Please design the rear closure of a small tilting camera. The datum is its tilt axis, with the lens level.

The ABS front half ends in a flat face 1.6 mm behind the axis. It has a 9 mm bore on the lens's axis, and a drum outline about the tilt axis, 5.6 mm in radius and 11.6 mm wide, which you carry on. The camera module in it is 6 mm square, and its back is 0.1 mm ahead of the tilt axis; it must not work loose backward. A flat flex, 4.8 x 0.2 mm, leaves it straight to the rear.

A fixed post stands behind the camera, from 5.87 to 7.47 mm behind the axis, with its top 2.92 mm below it. Use it to stop the camera at about 6° above level. The camera also turns the other way until it looks straight down, and must pass freely. The joint is never opened again. A finger may push hard against the stop. We make 200,000 drones a year, with one camera each.

Since the joint stays shut, I cement it: the back is moulded in ABS like the front, and needs no screws or clips.

A spigot, 8.9 mm across and 1.6 mm long, centres it in the 9 mm bore and gives the cement some area. The spigot's end stands 0.1 mm behind the module. Its inside is 6.9 mm across, less than the module's 8.5 mm diagonal, so it backs the four corners if the module's glue lets go.

The outside completes the drum. The inside is hollowed, which leaves 1 mm in the spigot's wall and 1.15 mm at the back, thinning to 0.93 mm just above the slot, and a slot of 5.6 x 1.1 mm lets the flex out with room to spare.

A lug 4 mm wide reaches 7 mm behind the axis, with its underside 2.2 mm below it. When the camera tilts 6° up, the lug's lower edge drops to 2.9 mm and lands on the post. Tilting down lifts it away.

The lug is 1.65 mm thick to bear a hard push. 30 N under the front's rim, 5.8 mm ahead of the axis, puts 26 N on the lug's edge, 1.7 mm from its root. A section of 4 x 1.1 mm would then see 55 MPa, and ABS yields at about 45 MPa; at 1.65 mm the stress is 24 MPa. The lug's top is therefore level with the slot's lower edge, 0.55 mm below the axis. Its upper rear edge is rounded to 0.8 mm, because the flex bends over it when the camera looks down.

The part in CadQuery (millimetres):

```python
"""Camera back."""

import cadquery as cq

LEAD = 0.3
VENT_W = 1.1
BARREL_R = 5.6
BARREL_HALF = 5.8
BARREL_SPLIT = 1.6
CAMERA_BORE = 9
FLEX_W = 4.8
LUG_W, LUG_END, LUG_UNDER, LUG_R = 4, 7, 2.2, 0.8  # the lug meets the fixed post and stops the upward tilt; LUG_R rounds its edge under the flex


def barrel():
    """The camera's drum about its pivot, with slightly coned ends for draft."""
    profile = (
        cq.Sketch()
        .polygon([
            (-BARREL_HALF, 0),
            (BARREL_HALF, 0),
            (BARREL_HALF - 0.2, BARREL_R),
            (0.2 - BARREL_HALF, BARREL_R),
            (-BARREL_HALF, 0),
        ])
        .vertices(">Y")
        .fillet(0.7)
    )
    return cq.Workplane("XY").placeSketch(profile).revolve(360, (0, 0, 0), (1, 0, 0))


def back_room():
    return (
        cq.Workplane("XY")
        .polyline([
            (0, 0),
            (CAMERA_BORE / 2 - 1.05, 0),
            (CAMERA_BORE / 2 - 1.1, 2.8),
            (1.4, BARREL_R - 1.15),
            (0, BARREL_R - 1.15),
        ])
        .close()
        .revolve(360, (0, 0, 0), (0, 1, 0))
    )


def make_camera_back():
    behind_split = (
        cq.Workplane("XY")
        .box(2 * BARREL_HALF, BARREL_R, 2 * BARREL_R, centered=(True, False, True))
        .translate((0, BARREL_SPLIT, 0))
    )
    plug = (
        cq.Workplane("XZ")
        .circle((CAMERA_BORE - 0.1) / 2)
        .extrude(-BARREL_SPLIT)
        .faces("<Y")
        .chamfer(LEAD)
    )
    # lug that ends the tilt upward, as thick as the slot above it allows
    lug = (
        cq.Workplane("XY")
        .box(LUG_W, LUG_END - (BARREL_R - 1), LUG_UNDER - VENT_W / 2, centered=(True, False, False))
        .translate((0, BARREL_R - 1, -LUG_UNDER))
        .edges(">Y and >Z")
        .fillet(LUG_R)
    )
    # slot that the flex's tail passes through
    slot = cq.Workplane("XZ").slot2D(FLEX_W + 0.8, VENT_W).extrude(-BARREL_R)
    return barrel().intersect(behind_split).union(plug).union(lug).cut(back_room()).cut(slot)


result = make_camera_back()
```
